- Design the middle member of a two-stage telescopic arm. It slides in a fixed saddle and carries a second stage that moves on it.
- Datum: the section's centre; heights are from either end.
- Rails: 15 mm wide, one on the front face and one on the rear, seats 50 mm apart; 19 M4 each at 60 mm, the outermost 26 mm from either end.
- Rack: module 1.5, on the right side with its seat 35 mm from centre, its back 11 mm behind centre, teeth forward; seven M5 screws at 125 mm, 4.2 mm behind centre, the first 79.8 mm from the upper end. Thrust 1,140 N at peak.
- Pulley plates: on the left side, 35 mm from centre; M5 at 68 and 82 mm from each end, 9 mm either side of centre.
- End caps: four M6 each, 28 mm sideways and 18 mm fore and aft of centre.
- Travel 825 mm through a saddle 247 mm tall. Each end needs 25 mm for a bumper and 5 mm of run-out.
- Side load when lowered: 85 N m at the saddle.
- 150 a year; oil mist.

Travel, saddle, bumpers and run-out add up to the length: 825 + 247 + 2 · 30 = 1,132 mm.

The neighbours set the outside at 70 x 50 mm. Inside, the side load gives only 85,000 · 25 / 522,000 ≈ 4 MPa, so threads decide the walls. At 6 mm, an M4 rail screw gets more than eight turns and an M5 rack screw more than seven.

The hollow has its corners cut off by 11 mm. That leaves enough metal for the end caps' M6 threads, with about 3.4 mm between thread and hollow.

An extrusion in 6063-T6 gives all this in one length of about 4.7 kg, which matters because the drive lifts it every cycle. The seats of both rails and of the rack are milled straight afterwards.

A lip on the right side, 2 mm high and 4 mm wide, stands behind the rack. Its milled flank lines the rack up along its whole length.

CAD program (build123d, mm):

```python
"""Runner first stage. The seats of both rails, the rack's seat and the lip's flank are milled straight.

The section's centre lies at x = 0, y = 84, and the lower end at z = -177; the front looks to -Y, and up is +Z.
"""

import math
from dataclasses import dataclass, replace
from build123d import *

RIGHT, LEFT, BACK, FRONT, UP, DOWN = (Vector(v) for v in ((1, 0, 0), (-1, 0, 0), (0, 1, 0), (0, -1, 0), (0, 0, 1), (0, 0, -1)))
PITCH = {3: 0.5, 4: 0.7, 5: 0.8, 6: 1, 8: 1.25, 10: 1.5, 12: 1.75, 16: 2}
CLEARANCE = {3: 3.4, 4: 4.5, 5: 5.5, 6: 6.6, 8: 9, 10: 11, 12: 13.5, 16: 17.5}
WIDE_CLEARANCE = {5: 5.8, 6: 7}
COUNTERBORE = {4: 8, 5: 9.5, 6: 11, 8: 14.5, 10: 17.5, 12: 20}
SCREW_LENGTHS = (6, 8, 10, 12, 16, 20, 25, 30, 35, 40, 45, 50, 55, 60, 65, 70, 80, 90, 100, 110, 120, 130, 140)
LOCK_NUT = {3: (5.5, 2.4, 4), 4: (7, 3.2, 5), 5: (8, 4.7, 6.2)}  # ISO 10511: flats, hexagon's height, height
KICK_HOME = -15
KICK_RUN_OUT = 10
LIFT_RUN_OUT = 5
BUMPER = 25
RACK_LIP = (2, 4)
STAGE_BAND = 4
LIFT_PINION_Z = 86
SADDLE_TOP = 100
STAGE_LENGTH, STAGE_OVERRUN = 1132, SADDLE_TOP + BUMPER + LIFT_RUN_OUT
BELT_BACK = 2.2
PULLEY_D, PULLEY_WIDTH, PULLEY_FLANGE, PULLEY_INSET, PULLEY_GAP = 49.6, 19, (54, 2), 30, 3
PULLEY_PLATE = (12, 46, 85, 25)  # thick, wide, long, pin from its end


@dataclass(frozen=True)
class Guide:
    """A profile rail and its ball block."""
    size: int
    names: tuple  # of the rail and the block
    rail: tuple  # width, height
    rail_screw: tuple  # thread, counterbore's depth
    block: tuple  # length, width, height over the rail's foot
    block_screw: tuple  # thread, pitch along, pitch across, depth
    grams: tuple  # a metre of rail, a block
    pitch: int = 60  # of the rail's holes


@dataclass(frozen=True)
class Gearing:
    """A frame size of servo motor and planetary reducer, with the pinion and rack that go with it."""
    size: int
    pilot: float
    bolts: tuple  # thread, circle
    shaft: tuple  # diameter, collar's end, pinion's length, centre thread
    key: tuple  # DIN 6885: width, keyway's depth in the hub
    length: float
    motor_face: tuple  # pilot, bolt circle, thread, shaft
    module: float
    teeth: int
    face: float
    hub: float
    rack: tuple  # face, height, screw

    @property
    def radius(self):
        return self.module * self.teeth / 2


@dataclass(frozen=True)
class Servo:
    joint: str
    gearing: Gearing
    watts: int
    torque: float
    ratio: int
    length: float
    grams: int
    speed: float
    brake: float = 0  # N m


@dataclass(frozen=True)
class Link:
    """A size of drag chain."""
    name: str
    width: float
    height: float
    side: float
    screw: int
    grams: int


GUIDE_15 = Guide(15, ("EGR15U", "EGH15CA"), (15, 12.5), (4, 5.3), (57, 34, 24), (4, 26, 26, 6), (1250, 150))
RACK_SCREW_PITCH = 125
SMALL = Gearing(60, 40, (5, 52), (14, 5, 31, 5), (5, 2.3), 80, (50, 70, 4, 14), 1.5, 30, 15, 26, (20, 17, 5))
END_WASHER = 4
RUNNER_KICK = Servo("runner kick", SMALL, 200, 0.64, 8, 80, 820, 800)
RUNNER_LIFT = Servo("runner lift", SMALL, 400, 1.27, 7, 136, 1700, 1350, 1.6)
NARROW_LINK = Link("Narrow", 58, 28, 5, 4, 36)
LINK_PAD = 2
LIFT_CHAIN_RADIUS = 75


@dataclass(frozen=True)
class Arm:
    """One slide with its two-stage telescope. From the front: second stage, head plate, first stage, saddle."""
    name: str
    y: float
    stroke: float  # of the first stage; the tool goes twice as far
    guide: Guide
    kick: Servo
    lift: Servo
    first: tuple  # width, depth, wall
    second: tuple  # width, depth, wall, rear wall
    head: float
    foot_z: float
    rack_y: float  # the rack's back
    deck: tuple  # left, right, front, rear
    gusset_x: float
    notch_y: float
    kick_chain_x: float
    lift_chain: tuple  # y, links
    kick_stroke: float
    switch_y: float
    cap: float  # thickness of the first stage's end caps

    kick_end = property(lambda a: KICK_HOME + a.kick_stroke + KICK_RUN_OUT)
    top = property(lambda a: a.stroke + STAGE_OVERRUN)
    bottom = property(lambda a: a.top - STAGE_LENGTH)
    head_y = property(lambda a: a.second[1] / 2 + a.head)
    stage_y = property(lambda a: a.head_y + a.guide.block[2] + a.first[1] / 2)
    saddle_y = property(lambda a: 2 * a.stage_y - a.head_y)
    saddle_foot = property(lambda a: a.bottom + BUMPER + LIFT_RUN_OUT)
    belt_x = property(lambda a: -a.first[0] / 2 - PULLEY_PLATE[0] - PULLEY_GAP - (PULLEY_WIDTH + PULLEY_FLANGE[1]) / 2)
    post = property(lambda a: a.stage_y - a.head_y - PULLEY_D / 2 - BELT_BACK)
    reducer_x = property(lambda a: a.first[0] / 2 + 2 + END_WASHER + sum(a.lift.gearing.shaft[1:3]))
    pinion_y = property(lambda a: a.rack_y - a.lift.gearing.rack[1] + a.lift.gearing.module - a.lift.gearing.radius)
    chain_x = property(lambda a: -a.second[0] / 2 - LINK_PAD - NARROW_LINK.height / 2)
    notch_x = property(lambda a: a.chain_x - 2 * LIFT_CHAIN_RADIUS - LINK_PAD - NARROW_LINK.height / 2)


RUNNER = Arm("Runner", -200, 825, GUIDE_15, RUNNER_KICK, RUNNER_LIFT, (70, 50, 6), (50, 50, 4, 8), 10, -255, 95, (-450, 250, -25, 200), -95, 40, -406, (-5, 23), 1160, 12, 12)


def frame(origin, z, x=None):
    return Plane(origin, x_dir=x, z_dir=z).location


def about(size, middle=0):
    return middle - size / 2, middle + size / 2


def spaced(count, pitch, middle=0):
    return [middle + (k - (count - 1) / 2) * pitch for k in range(count)]


def drill(points, way, d, depth):
    """Holes from points on a face that looks along way."""
    with Locations(*(frame(p, way) for p in points)):
        Cylinder(d / 2, depth, align=(Align.CENTER, Align.CENTER, Align.MAX), mode=Mode.SUBTRACT)


def tap(points, way, m, depth, through=False, pitch=None):
    """A blind thread has three pitches of core hole under it."""
    pitch = pitch or PITCH[m]
    drill(points, way, m, depth)
    if not through:
        drill(points, way, round(m - pitch + 0.01, 1), depth + 3 * pitch)


def outline(plane, corners, holes=()):
    """A sketch through corners (u, v) or (u, v, radius)."""
    with BuildSketch() as sketch:
        for ring, mode in ((corners, Mode.ADD), *((h, Mode.SUBTRACT) for h in holes)):
            flat = [c[:2] for c in ring]
            turning = sum(a[0] * b[1] - a[1] * b[0] for a, b in zip(flat, flat[1:] + flat[:1]))
            Polygon(*(flat if turning > 0 else flat[::-1]), align=None, mode=mode)
            for u, v, radius in (c for c in ring if len(c) > 2):
                fillet(sketch.vertices().sort_by_distance((u, v, 0))[0], radius)
    return plane * sketch.sketch


def prism(plane, corners, amount, mode=Mode.ADD, holes=()):
    extrude(outline(plane, corners, holes), amount, dir=plane.z_dir, mode=mode)


def oblong(u, v, radius=None):
    return [(a, b, radius) if radius else (a, b) for a, b in ((u[0], v[0]), (u[1], v[0]), (u[1], v[1]), (u[0], v[1]))]


def octagon(u, v, corner):
    (a, b), (c, d) = u, v
    return [(a + corner, c), (b - corner, c), (b, c + corner), (b, d - corner), (b - corner, d), (a + corner, d), (a, d - corner), (a, c + corner)]


def band(start, end, level, stock):
    """Corners of a strip of milling stock on a profile's face; the finished piece has none."""
    return [(u, v, 0.5) for u, v in ((start, level), (start, level + stock), (end, level + stock), (end, level))] if stock else []


@dataclass(frozen=True)
class Bolts:
    """A screwed joint: points on its face, and the way that the heads look."""
    m: int
    way: Vector
    points: list
    grip: float
    reach: float  # thread that the screws may use
    sunk: float = 0
    head: str = "Cap"
    wall: float = 0  # tapped right through a wall so thick
    nut: bool = False  # the wall is too thin for a thread, and has a lock nut behind it
    wide: bool = False  # ISO 273 coarse holes, for a long row

    @property
    def length(self):
        if self.nut:
            return min(n for n in SCREW_LENGTHS if n >= self.grip + self.wall + LOCK_NUT[self.m][2] + PITCH[self.m])
        return max(n for n in SCREW_LENGTHS if n <= self.grip - self.sunk + self.reach + 1e-6)

    @property
    def depth(self):
        return self.wall or math.ceil(self.length - self.grip + self.sunk + 2 * PITCH[self.m])

    def lifted(self, distance):
        return [Vector(p) + self.way * distance for p in self.points]

    def over(self, layer):
        return replace(self, points=self.lifted(-layer), grip=self.grip + layer)

    def at(self, *places):
        way = (places[0] * Pos(self.way)).position - places[0].position
        return replace(self, way=way, points=[(place * Pos(p)).position for place in places for p in self.points])

    def clear(self):
        drill(self.lifted(self.grip), self.way, (WIDE_CLEARANCE if self.wide else CLEARANCE)[self.m], self.grip)
        if self.sunk:
            drill(self.lifted(self.grip), self.way, COUNTERBORE[self.m], self.sunk)

    def tap(self):
        if self.nut:
            drill(self.points, self.way, CLEARANCE[self.m], self.wall)
        else:
            tap(self.points, self.way, self.m, self.depth, through=bool(self.wall))

    def threads(self):
        return [{"male": False, "d": self.m, "pitch": PITCH[self.m], "from": a, "to": b} for a, b in zip(self.lifted(0), self.lifted(-self.depth))]


def rail_bolts(guide, length, wall, through=True):
    count = int((length - 30) // guide.pitch) + 1
    m, sunk = guide.rail_screw
    return Bolts(m, UP, [(x, 0, 0) for x in spaced(count, guide.pitch, length / 2)], guide.rail[1], wall + 3 * through, sunk, wall=wall * through)


def rack_bolts(gearing, teeth, wall, through=True):
    length, (face, height, m) = teeth * math.pi * gearing.module, gearing.rack
    count = int((length - 80) // RACK_SCREW_PITCH) + 1
    points = [(x, round((height - 2.25 * gearing.module) / 2, 1), 0) for x in spaced(count, RACK_SCREW_PITCH, round(length / 2))]
    return Bolts(m, UP, points, face, wall + 3 * through, m + 1, wall=wall * through, wide=True)


LIFT_RAIL_LENGTH = STAGE_LENGTH - 10
PULLEY_PLATE_BOLTS = Bolts(5, UP, [(x, y, 0) for x in (-38, -52) for y in about(18)], PULLEY_PLATE[0], 8)


def lift_rails(arm):
    return [frame((0, arm.stage_y + way.Y * arm.first[1] / 2, arm.bottom + 5), way, UP) for way in (FRONT, BACK)]


def lift_rack_teeth(arm):
    return int((arm.top - LIFT_PINION_Z + 40) // (math.pi * arm.lift.gearing.module))


def lift_rack(arm):
    return frame((arm.first[0] / 2, arm.rack_y, arm.top - 2 - lift_rack_teeth(arm) * math.pi * arm.lift.gearing.module), RIGHT, UP)


def pulley_places(arm):
    """On the first stage's left face; x points to the nearer end."""
    return [frame((-arm.first[0] / 2, arm.stage_y, z), LEFT, way) for z, way in ((arm.top - PULLEY_INSET, UP), (arm.bottom + PULLEY_INSET, DOWN))]


def cap_bolts(arm, way):
    """Class 12.9: they take the bumpers' blow."""
    width, depth, _ = arm.first
    return Bolts(6, way, [(x, y, arm.top if way.Z > 0 else arm.bottom) for x in about(width - 14) for y in about(depth - 14, arm.stage_y)], arm.cap, 13)


def first_section(arm, stock=0):
    """A lip on its right face lines up the rack. It is extruded with stock on the seats of both rails and of the rack."""
    (width, depth, wall), (high, wide), rack = arm.first, RACK_LIP, arm.rack_y - arm.lift.gearing.rack[1]
    (front, rear), (left, right) = about(depth, arm.stage_y), about(arm.guide.rail[0] + STAGE_BAND)
    first, second, third, fourth = oblong(about(width), (front, rear), 3)
    flank = [(width / 2, rack, 0.5), (width / 2 + high, rack, 0.5)] if stock else [(width / 2, arm.rack_y), (width / 2 + high, arm.rack_y)]
    lip = [*flank, (width / 2 + high, arm.rack_y + wide, 1), (width / 2, arm.rack_y + wide, 0.5)]
    shape = [first, *band(left, right, front, -stock), second, *lip, third, *band(right, left, rear, stock), fourth]
    return shape, [octagon(about(width - 2 * wall), about(depth - 2 * wall, arm.stage_y), 23 - 2 * wall)]


arm = RUNNER

(shape, voids), wall = first_section(arm), arm.first[2]
with BuildPart() as part:
    prism(Plane.XY.offset(arm.bottom), shape, STAGE_LENGTH, holes=voids)
    for bolts in (*(rail_bolts(arm.guide, LIFT_RAIL_LENGTH, wall).at(rail) for rail in lift_rails(arm)), cap_bolts(arm, UP), cap_bolts(arm, DOWN),
                  rack_bolts(arm.lift.gearing, lift_rack_teeth(arm), wall).at(lift_rack(arm)), replace(PULLEY_PLATE_BOLTS, wall=12).at(*pulley_places(arm))):
        bolts.tap()

result = part.part
```
